- Lever that turns a foam control surface; five on each drone, 2,500 a year, the same part for aileron, elevator and rudder.
- Datum: the surface's hinge line, and the plane in which the servo's arm swings.
- An M2 ball stud bolts through it 11 straight below the hinge line, equal to the servo's arm. The ball's centre lies 4.5 to one side.
- Pushrod force: 10 N in flight, 31 N if the servo stalls.
- Where the lever sits, the surface is at least 10.7 thick at the hinge line, with a round nose. Its underside can be cut away up to 4 below the hinge line; a slot can start 5 behind that line.
- Travel: up to 28 degrees each way. Outdoors.

The stud hole sits exactly 11 mm under the hinge line, so servo and surface turn by equal angles. A slot in the foam can only start behind that line, so the horn reaches aft: a tongue from 5 to 21 mm behind the hinge goes into a slot, and a flange 12 mm wide and 1.5 thick at the blade lies on the foam, spreads the load and sets the depth.

The ball stands 4.5 mm off the blade's mid-plane and bends it sideways. At stall that is 31 x 4.5 = 140 N mm, on a section 9 mm high and 2 thick just ahead of the flange: 23 MPa, well within glass-filled nylon. The hole's bearing stress is 31 / (2 x 2) = 7.8 MPa.

With 2,500 a year I injection-mould it, lying on its side so that the 2.1 mm hole needs no slide. The flange then stands 5 mm out of each side of the blade along the draw, and with square faces it would drag in the tool. So its faces lean in by 1 degree from the blade outward, which thins its long edges to 1.3 mm. Glue fills the 0.09 mm that this opens between those edges and the foam.

The model, in build123d:

```python
"""Horn. x runs aft from the hinge line. The tongue goes into the surface's slot as far as the flange."""

from build123d import *

LEVER = 11
LEVER_T = 2
STUD_HOLE = 2.1
HORN_SEAT, HORN_Y, HORN_FLANGE_W, HORN_FLANGE_T = -4, (5, 21), 12, 1.5
FLANGE_LEAN = 0.09  # 1 degree of draft over the 5 that the flange stands out of the blade


with BuildPart() as horn:
    with BuildSketch(Plane.XZ):
        Polygon((HORN_Y[0], 1), (HORN_Y[0], HORN_SEAT), (-1, HORN_SEAT), (-3, -LEVER), (1, -LEVER - 2.8), (HORN_Y[1], HORN_SEAT - HORN_FLANGE_T),
                (HORN_Y[1], 1), align=None)
        with Locations((0, -LEVER)):
            Circle(3.2)
            Circle(STUD_HOLE / 2, mode=Mode.SUBTRACT)
    extrude(amount=LEVER_T / 2, both=True)
    # The flange has its full section inside the blade, and narrows from the blade's faces outward
    for y, lean in ((-HORN_FLANGE_W / 2, FLANGE_LEAN), (-LEVER_T / 2, 0), (LEVER_T / 2, 0), (HORN_FLANGE_W / 2, FLANGE_LEAN)):
        with BuildSketch(Plane.XZ.offset(y)):
            with Locations((sum(HORN_Y) / 2 - 1, HORN_SEAT - HORN_FLANGE_T / 2)):
                Rectangle(HORN_Y[1] - HORN_Y[0] + 2 - 2 * lean, HORN_FLANGE_T - 2 * lean)
    loft(ruled=True)

result = horn.part
```
